A toy drone is switched on by a thumb on its back. The piece you design passes that push to a small switch on the board below. All heights are in mm from the ground, on the button's vertical axis.

The switch's plunger is 2.2 mm across, with its top at 33.5. It moves 0.25 mm and needs 1.6 N. The shell above has a 9.1 mm hole. Round it runs a flat ring, 11.2 mm across, with its underside at 41.2; the shell's outside is at 43.3.

The button goes in from inside and must not fall out when the drone is upside down. Tolerances must never keep the switch pressed. A hard thumb gives 30 N. The owner has to recognise it as the on/off control without a printed label. Quantity: 200,000 a year.

The plunger is almost 10 mm below the shell's surface, so the button is a cap with a long stem, moulded in one piece of ABS.

The cap is 8.6 mm across, which leaves 0.25 mm all round in the hole. It stands 0.2 mm proud, so a thumb finds it. A 10.4 mm flange is wider than the hole and keeps the button in. The flange sits 0.4 mm below the ring, so the button can float up and a small height error does not press the switch.

The stem is 2 mm across at its tip. A 30 N push gives 30/3.14 = 9.5 MPa there, well within ABS. The cap is hollow round the stem, with a 1.2 mm top, to avoid a thick lump that would sink on the visible face. The stem itself is still 2.3 mm across where it meets that top, nearly twice the top's thickness, so a slight sink may show in the middle of the sign; it does not affect the push. The on/off sign is sunk 0.3 mm by the mould and costs no printing.

The part in build123d (millimetres):

```python
"""Power button."""

import math
from build123d import *

THIN = 1.0                      # thickness of the flange
BUTTON_D = 8.6
BUTTON_FLANGE = 10.4
BUTTON_SEAT = 41.2
BUTTON_TOP = 43.5
BUTTON_LIFT = 0.4                                            # room over its flange, so that no tolerance holds the switch pressed
BOARD_Z = 30
BOARD_T = 1.0
SWITCH_H = 2.5


def outline(corners, inset=0.0, plane=Plane.XY, eased=False):
    """A closed wire through corners (x, y, radius), moved inward by inset. eased: each radius is the length of a soft blend instead."""
    if sum(a[0] * b[1] - a[1] * b[0] for a, b in zip(corners, [*corners[1:], corners[0]])) < 0:
        corners = corners[::-1]
    given, count, moved, edges = [Vector(c[0], c[1]) for c in corners], len(corners), [], []
    for i, p in enumerate(given):
        u, v = (p - given[i - 1]).normalized(), (given[(i + 1) % count] - p).normalized()
        half = math.atan2(u.cross(v).Z, u.dot(v)) / 2
        r = corners[i][2] if len(corners[i]) > 2 else 0
        back = r - inset * math.tan(half) if eased else (r - math.copysign(1, half) * inset) * abs(math.tan(half))
        moved.append((p + Vector(-u.Y - v.Y, u.X + v.X).normalized() * (inset / math.cos(half)), u, v, max(back, 0.15 if eased else 0.1 * abs(math.tan(half))) if r else 0))
    ends = []
    for i, (p, u, v, back) in enumerate(moved):
        fit = [min(1, 0.9 * (q - p).length / (back + other)) if back else 1 for q, _, _, other in (moved[i - 1], moved[(i + 1) % count])]
        ends.append((p - u * back * (fit[0] if eased else 1), p, p + v * back * (fit[1] if eased else 1), u, back))
    for i, (a, p, b, u, back) in enumerate(ends):
        if back:
            edges.append(Edge.make_bezier(a, p, b) if eased else Edge.make_tangent_arc(a, u, b))
        edges.append(Edge.make_line(b, ends[(i + 1) % count][0]))
    return plane.from_local_coords(Wire(edges))


def turned(corners):
    """A half section (r, z) turned about z."""
    return Solid.revolve(Face(outline(corners, 0, Plane.XZ)), 360, Axis.Z)


stem, flange = BOARD_Z + BOARD_T + SWITCH_H, BUTTON_SEAT - BUTTON_LIFT
with BuildPart() as button:
    add(turned([(0, stem), (1.0, stem), (1.15, BUTTON_TOP - 1.2), (3.2, BUTTON_TOP - 1.2), (3.25, flange - THIN), (BUTTON_FLANGE / 2, flange - THIN), (BUTTON_FLANGE / 2, flange),
                (BUTTON_D / 2, flange), (BUTTON_D / 2, BUTTON_TOP, 0.3), (0, BUTTON_TOP)]))
    with BuildSketch(Plane.XY.offset(BUTTON_TOP)):  # the sunk on/off sign
        Circle(2.7)
        Circle(2.1, mode=Mode.SUBTRACT)
        with Locations((0, -2.4)):
            Rectangle(2.6, 2, mode=Mode.SUBTRACT)
        with Locations((0, -1)):
            Rectangle(0.6, 3.2)
    extrude(amount=-0.3, mode=Mode.SUBTRACT)

result = button.part
```
